A knife motor rides on a short linear guide at the end of a robot arm. Design the piece that sits on the guide's carriage and carries the motor's mounts.

Datum: centre of the carriage's top face; y is the feed direction.
- Carriage: four M5 threads at (±19, ±15).
- Wipers on the carriage reach y = ±30, 44 mm wide, 1 mm below its top face.
- Motor plate: upright, 8 mm thick, centred on y = 29, with M4 threads in its lower edge at x = −26 and 16.
- Block: 46 × 26 mm, centred at (−6, 49), with M4 threads below at x = −15 and 3.
- Feed arm: its flat face lies at y = 62 and takes M4 screws along y at x = −21 and 18. It is screwed to the block as well. It brings 19 N in use and 200 N at most, from 143 mm below the datum, against the spindle 74 mm above it.

Keep it light. Twenty a year, outdoors.

Everything mounts on one flat piece, so it is laser cut from 8 mm aluminium 6061-T6, 68 × 86 mm.

The feed arm's low line of push sets the thickness. The tree pushes back at the spindle, so at 200 N the plate is bent by 200 × 217 mm = 43 N m. The weakest line is the row of countersinks at y = 29, where about 50 mm of width is left, and the stress there is 81 MPa.

The same 8 mm leaves 2 mm of metal on each side of the M4 threads in the front edge, which hold the feed arm together with the block.

The screws for motor plate and block enter from below. A wiper lies only 1 mm under one of the motor plate's screws, so all four heads are countersunk. The four carriage screws go through plain 5.5 mm holes from above, behind the motor plate, where a key reaches them.

The model, in FreeCAD:

```python
"""Slide plate. The centre of the carriage's top face, the brief's datum, is at x = 280, y = 0, z = 0."""

import FreeCAD as App
import Part
from FreeCAD import Vector

PITCH = {3: 0.5, 4: 0.7, 5: 0.8, 6: 1.0, 6.35: 1.27, 8: 1.25, 10: 1.5, 12: 1.75, 16: 1.5}
CLEAR = {3: 3.4, 4: 4.5, 5: 5.5, 6: 6.6, 6.35: 7, 8: 9, 10: 11, 12: 13}
SINK = 2.24  # ISO 10642 head over thread diameter


class GUIDE:  # HGW15 ball guide
    x = 280
    screws = (38, 30)


class SLIDE:
    x0, x1 = 244, 312
    y0, y1 = -24, 62
    thick = 8
    edge_screws = (259, 298)


class KNIFE_MOTOR:
    x = 274
    y = 25


UPRIGHT_T = 8
MOTOR_FEET = (254, 296)


class SHOE_BLOCK:
    y = 49
    screws = 9


def section(*corners):
    """Half section for a revolve about Z, from corners (diameter, z)."""
    points = [Vector(d / 2, 0, z) for d, z in corners]
    return Part.Face(Part.makePolygon(points + points[:1]))


def cutter(*corners):
    return section(*corners).revolve(Vector(0, 0, 0), Vector(0, 0, 1), 360)


def tapped(d, depth):
    """A blind thread down from the origin, over two more pitches of tap drill and its point."""
    core, end = round(d - PITCH[d], 1), -depth - 2 * PITCH[d]
    return cutter((0, 1), (d, 1), (d, -depth), (core, -depth), (core, end), (0, end - 0.3 * core))


def countersunk(d, depth):
    """A hole for an ISO 10642 screw, whose head lies flush with the origin."""
    head, hole = SINK * d, CLEAR[d]
    return cutter((0, 1), (head + 2, 1), (hole, (hole - head) / 2), (hole, -depth), (0, -depth))


def facing(point, way):
    """A place at that point whose z points that way."""
    return App.Placement(point, App.Rotation(Vector(0, 0, 1), way))


FLIP = App.Rotation(Vector(1, 0, 0), 180)


def both_sides(xs, y):
    return [(x, side * y) for x in xs for side in (-1, 1)]


CARRIAGE_SCREWS = both_sides([GUIDE.x + side * GUIDE.screws[0] / 2 for side in (-1, 1)], GUIDE.screws[1] / 2)
BLOCK_SCREWS = [(KNIFE_MOTOR.x + side * SHOE_BLOCK.screws, SHOE_BLOCK.y) for side in (-1, 1)]
UPRIGHT_Y = KNIFE_MOTOR.y + UPRIGHT_T / 2


def oblong(x0, x1, y0, y1, thick):
    box = Part.makeBox(x1 - x0, y1 - y0, thick, Vector(x0, y0, 0))
    return box.makeFillet(3, [e for e in box.Edges if e.BoundBox.ZLength > thick / 2])


def make_slide_plate():
    p = SLIDE
    plate = oblong(p.x0, p.x1, p.y0, p.y1, p.thick)
    tools = [Part.makeCylinder(CLEAR[5] / 2, p.thick + 2, Vector(x, y, -1)) for x, y in CARRIAGE_SCREWS]
    for x, y in [(x, UPRIGHT_Y) for x in MOTOR_FEET] + BLOCK_SCREWS:
        place = App.Placement(Vector(x, y, 0), FLIP)
        tools.append(countersunk(4, p.thick + 1).transformed(place.toMatrix()))
    for x in p.edge_screws:
        place = facing(Vector(x, p.y1, p.thick / 2), Vector(0, 1, 0))
        tools.append(tapped(4, 9).transformed(place.toMatrix()))
    return plate.cut(tools)


result = make_slide_plate()
Part.show(result)
```
